- Soft cover for the thumb on the locking lever of pruning shears.
- Datum: the lever's pivot axis at x = 0, and the middle line of its arm, y = 0, z = 0.
- The arm is steel, 6 mm wide and 1.5 mm thick, and ends at x = 21.1. Barbs stand out 0.4 mm on each side within the last 6 mm.
- Toward the pivot the arm bends down, between x = 5.2 and 11.3.
- Below the arm, a rivet head 9 mm across, centred at (0, 2.2), reaches up to z = -3.1, and a steel plate lies at z = -5.
- The thumb pushes sideways along y with up to 50 N, wet or gloved. The cap mustn't slide off.
- Make 200,000 a year.

A stretchy part can hold itself on the barbs, so the cap is moulded in thermoplastic elastomer and pushed on without glue. Its slot is 1.2 mm high for the 1.5 mm arm and grips it beyond the bend.

The walls are about 1.5 mm all round, which makes the cap 9 mm wide and 4.3 mm thick. Its underside is then at z = -2.15, clear of the rivet head and the plate. It covers the arm from about x = 4.7 to 22.6, so the thumb has some 18 mm to push on.

Underneath, the slot is open as far as x = 11.3 to let the arm's bend in. That leaves the cap without a floor there.

The long edges are rounded by 1.9 mm for the thumb and the lip at the mouth by 0.7 mm. The mouth is cut at a slant of 13°. A slide in the mould forms the slot.

CAD program (CadQuery, mm):

```python
"""Thumb cap. About the latch arm's middle line; the mouth is slanted."""

from math import cos, radians, sin
import cadquery as cq


def polar(radius, angle, centre=(0, 0)):
    return (centre[0] + radius * cos(radians(angle)), centre[1] + radius * sin(radians(angle)))


LATCH_TURN = 13
LATCH_T = 1.5
ARM_W = 6
ARM_END = 21.1
BEND_X = 5.2
BEND_R = 2.3
CAP_MOUTH, CAP_WALL, CAP_R, CAP_LIP_R = 4.7, 1.5, 1.9, 0.7
CAP_T, CAP_GRIP = 4.3, 0.3  # the slot is that much tighter than the arm


def cap_slot():
    """The room for the latch's arm: open at the mouth, and underneath for the crank."""
    crank_room = cq.Workplane("XY", origin=(0, 0, -CAP_T / 2)).box(
        2 * (BEND_X + 2 * BEND_R + LATCH_T), ARM_W, CAP_T
    )
    return (
        cq.Workplane("XY")
        .slot2D(2 * ARM_END, ARM_W)
        .extrude((LATCH_T - CAP_GRIP) / 2, both=True)
        .union(crank_room)
    )


slot = cap_slot()

# everything beyond the slanted mouth
mouth = cq.Plane(
    origin=(CAP_MOUTH, 0, 0), xDir=(0, 0, 1), normal=(*polar(1, -LATCH_TURN), 0)
)
beyond_mouth = cq.Workplane(mouth).rect(4 * CAP_T, 2 * ARM_END).extrude(2 * ARM_END)

result = (
    cq.Workplane("XY")
    .slot2D(2 * (ARM_END + CAP_WALL), ARM_W + 2 * CAP_WALL)
    .extrude(CAP_T / 2, both=True)
    .faces("|Z")
    .edges()
    .fillet(CAP_R)
    .intersect(beyond_mouth)
    .faces("<X")
    .edges()
    .fillet(CAP_LIP_R)
    .cut(slot)
)
```
